- The soft layer between a finger and the air-driven actuator on its back. It keeps a steel strip and its thread winding off the skin.
- Datum: top of the steel strip at the start of the first bend; fingertip toward -x.
- Above it, at 1.5 mm below the datum: smooth silicone blocks 15 mm wide at x = 0.4 to 11, -58.6 to -44.4 and -108.5 to -99.4. Between them are small seats in pairs, each 1 wide and 2.4 long, 11.2 over the pair, every 4 mm. The steel strip's channel, 9.2 wide, runs between the two seats of each pair and on into the blocks; silicone adhesive fills it. The thread passes between the seats, down to 1.44 below the datum.
- It bends with the finger, 72 degrees over 44 mm, on the inside of the curve, and should resist little.
- The pocket that holds the root end will be cut to suit.
- Sweat, wiping, 150 a year, no tooling money.

Nothing here needs a third dimension, so the pad is a plain strip cut from 2 mm silicone sheet, Shore A 30. It needs no mould, and it bonds to the silicone blocks and seats with the same kind of adhesive.

It runs in one piece from the root's end at x = 11 to x = -108.5, flush with the last block's front. One strip leaves no joint for the thread to show through. At 13 mm wide it covers the seats by 0.9 mm a side and stays 1 mm inside the blocks' flanks.

Thickness trades cushion against stiffness. The skin face lies 3.35 mm from the middle of the steel, so at 72 degrees over 44 mm it is squeezed by about 10%. Twice the thickness would make that 15%, with more material to squeeze. The corners are rounded by 1.5 mm, so they don't start to peel.

CAD program (CadQuery, mm):

```python
"""Finger pad."""

import cadquery as cq

RIB_PITCH = 4
MIDDLE_L, CAP_L = 15, 10
ROOT_L = 11
CAP_RAKE = 0.5
CAP_EDGE = 1.5
GAP, PAD_T, PAD_W = 1.5, 2, 13  # the blocks reach this far under the plate's top, and the pad lies under them
PAD_Z = -GAP - PAD_T
FINGER_ROLL = -10  # the fingers close toward the ball of the thumb, and the thumb's pad faces them
DIGITS = {
    "index": ((11, 10), (2.5, -34, -1.5), 8, 8.5, FINGER_ROLL),
    "middle": ((11, 10), (-2, -14.5, 2), 0.5, 0, FINGER_ROLL),
    "ring": ((11, 10), (2, 7, 1.5), -3, 0, FINGER_ROLL),
    "little": ((9, 8), (1, 29, -2.5), -5.5, 1, FINGER_ROLL),
    "thumb": ((12,), (18, -58.5, -46), 30, 48, 111),
}


def starts(digit):
    """Where each ribbed length of a digit starts."""
    counts = DIGITS[digit][0]
    return [0, -counts[0] * RIB_PITCH - MIDDLE_L][: len(counts)]


def pad_ends(digit):
    return starts(digit)[-1] - DIGITS[digit][0][-1] * RIB_PITCH - CAP_L + CAP_RAKE, ROOT_L


digit = "index"

front, rear = pad_ends(digit)
result = (
    cq.Workplane("XY", origin=((front + rear) / 2, 0, PAD_Z))
    .rect(rear - front, PAD_W)
    .extrude(PAD_T)
    .edges("|Z")
    .fillet(CAP_EDGE)
)
```
